Two suspension arms of a laden hospital robot, one on each side, swing on a common shaft through its frame.

- The shaft lies in two frame seats, bored 20 mm, each from 149 to 175 mm off the robot's centre. A set screw in each seat stops it turning.
- Each arm runs on bronze bushes of 20 mm bore. Their outer faces are 230.5 mm from the centre on each side.
- Each arm loads the shaft with up to 1,060 N, centred 203 mm from the middle. Allow three times that for shocks.
- The arms swing 3° each way, all day, and must not slide off.
- A 28 mm washer closes each end.
- The shaft goes in from one side after the frame is welded.
- 50 a year.

The load hangs 28 mm outside each seat. With the shock allowance the moment is 3,180 × 28 = 89,000 N·mm, and a 20 mm section has 785 mm³, so the stress is 113 MPa. C45 carries that with ease and is harder than mild steel under the set screws and bushes.

One plain shaft right through keeps both arms on the same line, which two stubs would not do by themselves. It has no shoulder, so it slides in from either side. I start from bright bar and grind it to 19.95 mm, a running fit in the bushes that still enters the seats by hand.

The length is 462 mm, 1 mm more than the distance over the bushes. The end washers therefore clamp on the shaft and stay half a millimetre clear of the bushes. An M8 thread, 16 mm deep, in each end takes the washer's screw. Small chamfers lead the shaft into the bushes.

The model, in build123d:

```python
"""Rocker shaft, along z from one end; the robot's centre is at z = 231."""

from functools import cache
from build123d import *

DOWN = (0, 0, -1)
PITCH = {3: 0.5, 4: 0.7, 5: 0.8, 6: 1, 8: 1.25, 10: 1.5, 12: 1, 16: 1, 19: 1, 22: 1}
TAP_DRILL = {3: 2.5, 4: 3.3, 5: 4.2, 6: 5, 8: 6.8, 10: 8.5, 12: 11}
LEAD_IN = 0.5
END_THREAD = 16
PIVOT_D = 20
ROCKER_SHAFT_D, ROCKER_SHAFT_L = PIVOT_D - 0.05, 462


def facing(origin, z_dir, x_dir=None):
    return Location(Plane(origin=origin, z_dir=z_dir, x_dir=x_dir))


def stepped(steps, inside=False):
    """(radius, z) along steps of (diameter, length) from z = 0, with a lead-in on each edge that stands out."""
    points, z, way = [], 0, -1 if inside else 1
    for k, (d, length) in enumerate(steps):
        r = d / 2
        free_below = k == 0 or way * (d - steps[k - 1][0]) > 2 * LEAD_IN
        free_above = k == len(steps) - 1 or way * (d - steps[k + 1][0]) > 2 * LEAD_IN
        points += [(r - way * LEAD_IN, z), (r, z + LEAD_IN)] if free_below else [(r, z)]
        z += length
        points += [(r, z - LEAD_IN), (r - way * LEAD_IN, z)] if free_above else [(r, z)]
    return points


def half_section(points):
    with BuildSketch(Plane.XZ) as section:
        with BuildLine():
            Polyline(*points, close=True)
        make_face()
    return section.sketch


def turned_section(steps, bores=None):
    outside = stepped(steps)
    inside = stepped(bores, inside=True) if bores else [(0, 0), (0, outside[-1][1])]
    return half_section(outside + inside[::-1])


def drill(places, d, depth=None):
    with Locations(*places):
        Hole(d / 2, depth)


def tap_blind(places, thread, depth):
    """A blind thread, drilled three pitches deeper."""
    drill(places, thread, depth)
    drill(places, TAP_DRILL[thread], depth + 3 * PITCH[thread])


@cache
def make_rocker_shaft():
    with BuildPart() as shaft:
        revolve(turned_section([(ROCKER_SHAFT_D, ROCKER_SHAFT_L)]))
        tap_blind([facing((0, 0, 0), DOWN), Pos(0, 0, ROCKER_SHAFT_L)], 8, END_THREAD)
    return shaft.part


result = make_rocker_shaft()
```
